All cables and air lines enter a robot through this panel at the back of its base. The datum is the panel's centre.

- Seat: 284 × 272 mm with a gasket, round a window of 236 × 224 mm. Twelve M6 threads lie at (±131, ±125), (±44, ±125) and (±131, ±42).
- Main connector: needs an opening of 112 × 35 mm and four M4 screws at 130 × 32 mm. Its housing is 140 × 43 mm.
- Five air unions, one signal socket and one cable gland, each with an M20 × 1.5 thread and a hexagon of up to 27 mm.
- Inside: a circuit board of 120 × 60 mm on four M3 screws at 110 × 50 mm, and an M5 earth point.
- Hoses and heavy plugs are pulled by hand.
- IP54.
- 600 a year.

Seven fittings, a connector and a board must share a 236 × 224 mm window, so the panel is mostly a layout task. The connector and the fittings fill one half. The board lies in the other, where no fitting's tail reaches it. The air ports are 32 mm apart, which leaves room between their 24 mm hexagons.

I use flat S235 sheet, 6 mm thick. It gives an M20 × 1.5 thread four full turns, so the fittings, the connector's screws and the board's screws all hold in the sheet itself, with no nuts to reach from behind. It also stays stiff when a plug is pulled and between the gasket's screws, which are at most 88 mm apart.

The laser cuts the outline with 10 mm corners, the connector's opening and all holes. The threads are then tapped. The panel is tumbled to take off sharp edges, and painted. The M5 thread for the earth wire lies between connector and board. Before painting, a circle of 15 mm round it is masked on the inner face, at z = 0: the wire's ring terminal must lie on bare metal, or the panel may not be earthed.

CAD program (OpenSCAD, mm):

```openscad
// Base panel.

$fn = 96;

M6_CLEARANCE = 6.6;

function corners(width, height) =
    [for (s = [[1, 1], [-1, 1], [-1, -1], [1, -1]]) [s.x * width / 2, s.y * height / 2]];

PANEL_SIZE = [284, 272];
PANEL_RADIUS = 10;
PANEL_SCREWS = concat(corners(262, 250), corners(88, 250), corners(262, 84));
SHEET = 6;
PORT_THREAD = 20;

MAIN_SOCKET_AT = [-54, 76];
MAIN_SOCKET_SCREWS = corners(130, 32);
MAIN_CUT_OUT = [112, 35];  // size 24B housing
MAIN_CUT_OUT_RADIUS = 3;
BASE_AIR_PORTS = [[34, 92], [66, 92], [98, 92], [50, 58], [82, 58]];
BASE_USER_PORT = [84, 20];
BASE_BUS_PORT = [40, 20];
EARTH_AT = [-96, 0];
BOARD_AT = [-30, -62];
BOARD_SCREWS = corners(110, 50);

module rounded_rectangle(size, radius) {
    offset(r = radius)
        square([size.x - 2 * radius, size.y - 2 * radius], center = true);
}

module holes(points, d) {
    for (p = points)
        translate(p) circle(d = d);
}

module base_panel() {
    linear_extrude(height = SHEET)
        difference() {
            rounded_rectangle(PANEL_SIZE, PANEL_RADIUS);

            translate(MAIN_SOCKET_AT) {
                rounded_rectangle(MAIN_CUT_OUT, MAIN_CUT_OUT_RADIUS);
                holes(MAIN_SOCKET_SCREWS, 4);
            }
            holes(PANEL_SCREWS, M6_CLEARANCE);
            translate(BOARD_AT) holes(BOARD_SCREWS, 3);
            holes([EARTH_AT], 5);
            holes(concat(BASE_AIR_PORTS, [BASE_USER_PORT, BASE_BUS_PORT]), PORT_THREAD);
        }
}

base_panel();
```
